The plate carries everything that an installer connects in a solar inverter's wiring bay. Positions are (x, z) in mm from the housing's centre line and the wiring cover's lower edge, which lies 3.5 mm below the tub's.
- Support: six pillars with M4 threads, 70 mm off the back wall, at x -130, 27 and 170, z 55 and 156.
- Fixed to its front by M4 screws: battery block (-130; 88 and 134), terminal rail (41.5 and 166.5; 120), earth bar (49 and 147; 62), guard (-168, 53), (80.6, 157.5) and (168, 75).
- A circuit board 80 mm off the back wall, on M4 posts: x -73 and 11, z 79 and 155; x -73 and -28, z 105 and 130.
- It goes in from the front, loaded with rail, earth bar and circuit board, through an opening 364 mm wide from z 29 to 171. Battery block and guard follow once it is screwed down, as the block covers the pillar screw at (-130, 156).
- Wires run behind it; a capacitor guard there reaches 56 mm from the wall.
- Load: a 100 N push on any terminal.
- 20,000 a year, inside a dry housing.

A flat sheet with its upper and lower edges bent back does the job. At 360 x 124 mm it passes the opening with 2 mm to spare on each side.

The two lips make the plate 11 mm deep. A flat section of 124 x 1.5 mm has a second moment of 35 mm⁴; with the lips it has about 1000, so the plate hardly bows between pillars when a terminal is pushed. The lips end 60.5 mm from the wall, which clears the capacitor guard. Bare, their cut edges could chafe through the insulation of the wires that bend round them, some of which carry the solar panels' voltage. So five clip-on rubber trims, 40 mm long, are pushed onto the lips before the plate goes in over these wires: centred at x -33, 10, 64 and 110 on the lower lip and at x 27 on the upper. They stand 1.2 mm proud of the edges, 59.3 mm from the wall, which still clears the guard by 3.3 mm.

I choose galvanised steel of 1.5 mm. Aluminium would save about 0.4 kg but is a third as stiff. The zinc is enough in a dry housing.

An M4 thread cut in 1.5 mm would have only two turns. So the plate has 5.4 mm holes for nine pressed-in nuts and 7.1 mm holes for eight pressed-in standoffs. The pillar holes are 5 mm, to take up the errors of six positions. All holes lie in the flat, so one stroke pierces and blanks the sheet before the brake bends it.

The model, in build123d:

```python
"""Terminal plate, seen from the front: x and y are the brief's x and z.

z = 0 is the plate's back, 70 mm off the back wall, and z points to the front.
"""

from build123d import *

LIGHT_SHEET = 1.5  # the plate's thickness
WIDE = {3: 4, 4: 5, 5: 6}  # clearance holes across bends and in long patterns
CLINCH_HOLE = 5.4
STANDOFF_D = {3: 4.2, 4: 7.1}
SCREW_INSET = 16
LOWER_ROW = 184
OPENING_INSET = 13
LOWER_OPENING = (SCREW_INSET + OPENING_INSET, LOWER_ROW - OPENING_INSET)
WINDOW_R = 5
PLATE_W = 360
PLATE_LIP = 11  # clip-on trims cover its cut edge where wires pass
HOLE_INSET = 7
TERMINAL_PLATE_Z = (44, 168)
BAY_PILLARS = [(x, z) for x in (-130, 27, 170) for z in (55, 156)]
INTERFACE_AREA = (-80, 18, 72, 162)
PARALLEL_POSTS = [(x, z) for x in (-73, -28) for z in (105, 130)]
BLOCK_X = -130
BLOCK_SCREWS = [(BLOCK_X, z) for z in (88, 134)]
RAIL_X = 104
RAIL_Z = 120
RAIL_SCREWS = [(RAIL_X + x, RAIL_Z) for x in (-62.5, 62.5)]
TERMINAL_W = 10.2
END_STOP_W = 6
PORT_PITCH = 4 * TERMINAL_W + END_STOP_W
END_STOP_X = [RAIL_X + (k - 1.5) * PORT_PITCH for k in range(4)]
EARTH_BAR_X = 98
EARTH_BAR_Z = 62
EARTH_BAR_SCREWS = [(EARTH_BAR_X + x, EARTH_BAR_Z) for x in (-49, 49)]
PARTITION_Z = LOWER_OPENING[1] - 1.5
PARTITION_SCREWS = [(-168, 53), (END_STOP_X[1], PARTITION_Z - 12), (168, 75)]


def middle(area):
    return (area[0] + area[1]) / 2, (area[2] + area[3]) / 2


def sides(area):
    return area[1] - area[0], area[3] - area[2]


def board_holes(area, columns=2, rows=2):
    across, up = (side - 2 * HOLE_INSET for side in sides(area))
    return [(area[0] + HOLE_INSET + j * across / (columns - 1), area[2] + HOLE_INSET + k * up / (rows - 1)) for j in range(columns) for k in range(rows)]


INTERFACE_HOLES = board_holes(INTERFACE_AREA)
PLATE_NUTS = BLOCK_SCREWS + RAIL_SCREWS + EARTH_BAR_SCREWS + PARTITION_SCREWS
PLATE_STANDOFFS = INTERFACE_HOLES + PARALLEL_POSTS


def folded(plane, line, thickness):
    """The section of a sheet whose middle follows the line, bent with an inside radius of one thickness."""
    with BuildSketch(plane) as section:
        with BuildLine():
            FilletPolyline(*line, radius=1.5 * thickness)
        trace(line_width=thickness)
    return section.sketch


def plate_line(span, thickness):
    low, high = span[0] + thickness / 2, span[1] - thickness / 2
    return [(low, thickness - PLATE_LIP), (low, thickness / 2), (high, thickness / 2), (high, thickness - PLATE_LIP)]


TERMINAL_PLATE_HOLES = {WIDE[4]: BAY_PILLARS, STANDOFF_D[4]: PLATE_STANDOFFS, CLINCH_HOLE: PLATE_NUTS}
span = TERMINAL_PLATE_Z
thickness = LIGHT_SHEET
holes = TERMINAL_PLATE_HOLES
windows = ()

with BuildPart() as plate:
    extrude(folded(Plane.YZ, plate_line(span, thickness), thickness), amount=PLATE_W / 2, both=True)
    with BuildSketch():
        for d, places in holes.items():
            with Locations(*places):
                Circle(d / 2)
        for window in windows:
            with Locations(middle(window)):
                RectangleRounded(*sides(window), WINDOW_R)
    extrude(amount=thickness, mode=Mode.SUBTRACT)

result = plate.part
```
